At the top of a solenoid valve's coil, flux must pass from the fixed core into the two legs of a steel yoke, and 3,000 parts a year are needed for this. Zero is the top of the bobbin, on which the part lies: the core's 17.9 mm neck comes up on the axis from a 21.45 mm shoulder at −0.15 mm, and the coil is pressed down onto that shoulder whenever its clip is fitted. The legs are 32 mm wide and 4 mm thick, stand 38 mm apart and end at 4 mm, the front one with a 10 mm wide notch from zero up, the rear one with a notch as wide from −6.5 mm up; they are bent 0.35° inwards, to bear on the part until the resin holds them. Behind the axis a tongue of the bobbin, 9.6 mm wide, rises to 1.5 mm between 17 and 23 mm. Resin is moulded over the whole coil up to 6 mm, and the cabinet is at 5 to 60 °C.

The part closes the magnetic circuit between core and yoke, so it is a flat plate of low-carbon steel DC01, laser cut and zinc plated.

It is 4 mm thick and 32 mm wide, like the legs. Towards the front leg it offers 32 × 4 = 128 mm², and beside the rear notch 22 × 4 = 88 mm². Its 38 mm depth fills the space between the legs, and their toe-in presses them against it, which avoids an air gap there.

The hole is reamed to 18 mm. That gives 0.1 mm play on the core's neck, enough to slide the coil on and off, with little gap for the flux. It also leaves steel over the 21.45 mm shoulder, so the plate takes the push when the coil is pressed down.

In front, a tab 9.6 mm wide reaches 4 mm into the leg's notch and locates the plate. At the rear, a notch 10 mm wide starts 16.8 mm from the axis and clears the bobbin's tongue by 0.2 mm. Between it and the hole, 7.8 mm of steel remains.

The model, in CadQuery:

```python
"""Flux plate."""

import cadquery as cq

CORE_D = 18
YOKE_T = 4
YOKE_W = 32
YOKE_INSIDE = 38
NOTCH_W = 10
NOTCH_PLAY = 0.4
TONGUE_ROOT_Y = 17

plate = (
    cq.Workplane("XY")
    .rect(YOKE_W, YOKE_INSIDE)
    .extrude(YOKE_T)
    .moveTo(0, -(YOKE_INSIDE / 2 + YOKE_T) / 2)
    .rect(NOTCH_W - NOTCH_PLAY, YOKE_INSIDE / 2 + YOKE_T)
    .extrude(YOKE_T)
    .moveTo(0, TONGUE_ROOT_Y - NOTCH_PLAY / 2 + YOKE_T / 2)
    .rect(NOTCH_W, YOKE_T)
    .cutThruAll()
    .moveTo(0, 0)
    .circle(CORE_D / 2)
    .cutThruAll()
)

result = plate
```
